The rod ties an air piston to a tooling plate that moves 25.4 mm. Datum is the plate's outer face, slide retracted. The plate is 9.5 mm thick, with a 7.1 mm hole and a counterbore 5.5 mm deep in the outer face. Two 1/4-28 jam nuts, 4 mm thick, clamp it, and nothing may stand proud of that face. A fixed mounting plate surrounds the rod from 10.0 to 19.6 mm, with a 25.4 mm hole.

A bronze bush (6.43 mm bore) starts at 20.0 mm, followed by a 6.35 mm rod seal up to 32.5 mm. The piston has a 6.4 mm pilot hole, then a 1/4-28 thread from 88.65 to 99.85 mm in a 5.45 mm hole whose floor is at 101.35 mm. The rod must bottom there.

The fitter has to hold the rod with a spanner while the plate's nut is tightened, slide extended. Thrust is 485 N; a hard landing is estimated at 5.4 kN. Air may be damp. Yearly need: 1,000.

A seal runs on this rod in damp air, so it is 303 stainless, turned and then ground to 6.35 mm. It has no shoulder, so it can be ground centreless.

It is 100.85 mm long and ends 0.5 mm inside the plate's outer face. The lower thread runs 14.3 mm, enough for both nuts with the plate between them. At the piston end, 11 mm of thread keeps the rod's full size, without a neck, and a 3 mm plain tip is tightened on the floor of the hole. The 1/4-28 thread has 23.5 mm²: 21 MPa at 485 N, and 230 MPa in a hard landing, which is close to the yield of annealed 303. So the rod must be made from cold-drawn 303 bar with a yield of at least 350 MPa, 1.5 times that stress.

Two wrench flats, 5.5 mm apart and 4 mm long, start 14.8 mm from the lower end. Retracted, they stop 0.7 mm short of the bush, so they never enter bush or seal. Extended, they come out where a spanner can reach them.

The model, in build123d:

```python
"""Piston rod. z = 0 is its lower end, 0.5 mm inside the tooling plate's outer face; +z runs toward the piston."""

import math
from build123d import *

INCH = 25.4
ABOVE = (Align.CENTER, Align.CENTER, Align.MIN)
STROKE = INCH
PLATE_GAP = 0.5  # between the two plates, retracted
EDGE = 0.3  # edge break and lead-in
POCKET_FLOOR = INCH / 2
PLATE_T = INCH * 3 / 8
TOOL_T = INCH * 3 / 8
FRONT_HEAD_L = 31
ROD_D = INCH / 4
ROD_SET_BACK = 0.5
ROD_CHAMFER = 0.6
DOG_D, DOG_L = ROD_D - 2 * ROD_CHAMFER, 3  # the rod's tip, which is tightened on the floor of the piston's hole
PISTON_DRILL = 12.7
FLATS_AF, FLATS_Z, FLATS_L = 5.5, 14.8, 4
PLATE_Z = TOOL_T + PLATE_GAP
BLOCK_Z = PLATE_Z + PLATE_T
FRONT_HEAD_Z = BLOCK_Z + POCKET_FLOOR
PISTON_Z = FRONT_HEAD_Z + FRONT_HEAD_L + STROKE
ROD_L = PISTON_Z + PISTON_DRILL - ROD_SET_BACK
STUD_END = ROD_L - DOG_L


def top(z):
    return Plane.XY.offset(z)


def radial(angle, r, z):
    """A plane at radius r that looks away from the axis, so many degrees round from -Y."""
    way = Vector(math.sin(math.radians(angle)), -math.cos(math.radians(angle)), 0)
    return Plane(way * r + Vector(0, 0, z), x_dir=(0, 0, 1), z_dir=way)


with BuildPart() as rod:
    Cylinder(ROD_D / 2, STUD_END, align=ABOVE)
    chamfer(rod.edges().filter_by(GeomType.CIRCLE), ROD_CHAMFER)
    with Locations(top(STUD_END)):
        Cylinder(DOG_D / 2, DOG_L, align=ABOVE)
    chamfer(rod.faces().sort_by(Axis.Z)[-1].edges(), EDGE)
    with Locations(radial(0, FLATS_AF / 2, FLATS_Z), radial(180, FLATS_AF / 2, FLATS_Z)):  # wrench flats
        Box(FLATS_L, ROD_D, ROD_D, align=(Align.MIN, Align.CENTER, Align.MIN), mode=Mode.SUBTRACT)

result = rod.part
```
